In a survey drone the two battery plugs need a holder above the packs, in reach through the open hatch. It stands upright across two fore-and-aft plywood arms, each 3 mm thick, at x ±60 from the middle; the arms reach from 16 mm below to 16 mm above the holder's own centre, and are slotted from the top down to that centre. The plugs face forward at x ±29, 4 mm above the centre. Each has a body of 38 x 17 mm and, behind, a flange 56 wide with two M3 threads 48 apart. Renters pull a plug off with up to 80 N, forward, several times a day. The yearly need is 100.

The pull decides this part. 80 N on one plug, held at two arms 120 mm apart, gives about 1,250 N mm at the edge of the plug's window. There 22.7 mm of the 40 mm height remain. At 6 mm thick the section modulus is 136 mm³ and the stress 9 MPa, which suits plywood with its face grain running from arm to arm. At 3 mm it would be four times as much.

The flange sits behind the panel, so that a pull presses it against the wood and does not hang on the screws. The windows are 38.3 x 17.3 mm, and the screw holes 3.4 mm.

Two slots of 3.2 mm, open from below to mid-height, let the panel drop over the arms and lock with their slots. It is 134 mm wide, which leaves 5.4 mm of wood outside each slot. The outline is laser-cut.

The part in CadQuery (millimetres):

```python
"""Plug panel. Holds the two battery plugs above the packs, facing forward into the open hatch. Birch plywood, its face grain from arm to arm.
Drawn lying flat about its own centre: x runs from arm to arm, and y is up in the drone"""

import cadquery as cq

PLY = 3  # thickness of the two arms
SLOT = PLY + 0.2
BEAM_X = 60
PANEL_Z = 60
PANEL_SIZE = (134, 40, 6)
BATTERY_PLUG_X = 29
BATTERY_PLUG_Z = 64
BATTERY_PLUG = (38, 17, 26)
BATTERY_SCREW_PITCH = 48

width, height, thick = PANEL_SIZE
plug_y = BATTERY_PLUG_Z - PANEL_Z
plugs = [(-BATTERY_PLUG_X, plug_y), (BATTERY_PLUG_X, plug_y)]
screws = [(x + dx, y) for x, y in plugs for dx in (-BATTERY_SCREW_PITCH / 2, BATTERY_SCREW_PITCH / 2)]
opening = cq.Sketch().rect(BATTERY_PLUG[0] + 0.3, BATTERY_PLUG[1] + 0.3).vertices().fillet(2)

panel = (
    cq.Workplane("XY")
    .box(width, height, thick)
    .edges("|Z")
    .fillet(4)
    .faces(">Z")
    .workplane(origin=(0, 0, 0))
    .pushPoints([(BEAM_X, 0.05 - height / 2), (-BEAM_X, 0.05 - height / 2)])
    .rect(SLOT, height)
    .cutThruAll()
    .pushPoints(plugs)
    .placeSketch(opening)
    .cutThruAll()
    .pushPoints(screws)
    .hole(2 * 1.7)
)

result = panel
```
